Foam leaves the sprayer through this part, which must spread it into a flat fan. The user turns it by hand to set the fan upright or level, after slackening a nut.

Measure from the barrel's front face, forward positive. The barrel has a seal groove 12.4 mm across and 2.2 mm deep for a 10 x 1.5 mm O-ring, then an 11.1 mm bore. A felt pad inside must be held back at -4 mm. The nut has a 15.5 mm recess. Its clamping lip starts at +2 mm, is 2.5 mm thick and has a 13.4 mm opening.

The flow is about 0.4 L/min of detergent plus air, already metered by a 1 mm jet upstream. If the outlet blocks, 3 bar on the seal pushes the part out with 36 N. 200,000 are needed each year.

Acetal suits a small part with a fine slot that is turned against its seal, and it stands detergent. It is injection moulded.

A 10 mm spigot enters the barrel. It squeezes the O-ring 20%, and its end at -4 mm holds the felt. The flange is 15.2 mm across and 2 mm thick, and the nut's lip overlaps it by 0.9 mm a side. The 36 N then presses on about 40 mm², or 0.9 MPa. A small flat on the flange keeps the gate's mark off the nut.

The nose is 13 mm across and stands 6.5 mm out of the nut, enough for finger and thumb. Inside, a domed bore leads to a slot of 2.4 x 1.1 mm. That is over three times the jet's area, so the jet still sets the flow. A vee across the face, 3 mm wide and 1.6 mm deep, lets the foam open into a fan. The mould's halves meet in the slot.

CAD program (CadQuery, mm):

```python
"""Fan tip. Z points forward, and the barrel's front face lies at z = 90.5 (SPIGOT_END), not at 0."""

import cadquery as cq

DRAFT = 1
FLANGE_T = 2
NOZZLE_R = 12
TIP_END = 101.5
TIP_R = 6.5
SPIGOT_END = 90.5
TIP_FLAT = 7

lip = SPIGOT_END + FLANGE_T

profile = (
    cq.Sketch()
    .polygon([
        (3.6, SPIGOT_END - 4),
        (4.6, SPIGOT_END - 4),
        (5, SPIGOT_END - 3),
        (5, SPIGOT_END),
        (7.6, SPIGOT_END),
        (7.6, lip),
        (TIP_R, lip),
        (TIP_R - 0.15, TIP_END),
        (0, TIP_END),
        (0, TIP_END - 2.6),
        (3.4, TIP_END - 2.6),
        (3.6, SPIGOT_END - 4),
    ])
    .vertices(cq.selectors.NearestToPointSelector((TIP_R - 0.15, TIP_END, 0)))
    .fillet(0.8)
    .reset()
    .vertices(cq.selectors.NearestToPointSelector((3.4, TIP_END - 2.6, 0)))
    .fillet(2.5)
    .reset()
)
tip = cq.Workplane("XZ").placeSketch(profile).revolve(360, (0, 0, 0), (0, 1, 0))

# vee and slot that spread the fan
vee = (
    cq.Workplane("YZ")
    .polyline([(-0.55, TIP_END - 1.6), (0.55, TIP_END - 1.6), (1.5, TIP_END), (-1.5, TIP_END)])
    .close()
    .extrude(2 * TIP_R, both=True)
)
slot = cq.Workplane("XY", origin=(0, 0, TIP_END - 4)).rect(2.4, 1.1).extrude(2.4)

# flat that keeps the gate's vestige off the nut
flat = (
    cq.Workplane("XY", origin=((TIP_FLAT + NOZZLE_R) / 2, 0, lip))
    .rect(NOZZLE_R - TIP_FLAT, NOZZLE_R)
    .extrude(-FLANGE_T, taper=DRAFT)
)

result = tip.cut(vee).cut(slot).cut(flat)
```
